A toy drone holds its height with a pressure sensor on its circuit board, and gusts from the rotors upset the reading. A filter pad will cover the sensor. This part carries the pad.

- Sensor: up to 3 × 2.5 mm and 1 mm high, soldered to a flat board. Nothing may touch it.
- Filter pad: 11 × 10 mm, laid on top, with no adhesive of its own.
- Free area on the board: 13 × 12 mm round the sensor.
- Leads cross above, so this part may be at most 3 mm high.
- Air may reach the sensor only through the pad.
- Placed by hand; 100,000 a year.

A closed frame of foam meets all of this: it seals against the board, keeps its distance from the sensor and needs no screw. It is die cut from closed-cell foam sheet with adhesive on both faces; open-cell foam would let air in through the frame's sides. One face holds it to the board, and the other holds the filter pad.

The outline is 11 × 10 mm, the same as the pad's, so the two line up by eye. The window is 5 × 4 mm, which leaves at least 0.75 mm round the sensor for placing by hand. The frame is then 3 mm wide on every side, enough to stick and to seal.

At 2 mm thick it holds the pad 1 mm above the sensor. The corners are rounded.

The part in build123d (millimetres):

```python
"""Barometer foam. A frame round the barometer, adhesive on both faces."""

from build123d import *

PAD_CORNER = 1
FOAM = (11, 10, 2)
FOAM_WINDOW = (5, 4)


def one(builder):
    (solid,) = builder.part.solids()
    return solid


def pad(size):
    with BuildPart() as part:
        with BuildSketch():
            RectangleRounded(*size[:2], PAD_CORNER)
        extrude(amount=size[2])
    return one(part)


with BuildPart() as frame:
    add(pad(FOAM))
    with BuildSketch():
        RectangleRounded(*FOAM_WINDOW, PAD_CORNER / 2)
    extrude(amount=FOAM[2], mode=Mode.SUBTRACT)

result = one(frame)
```
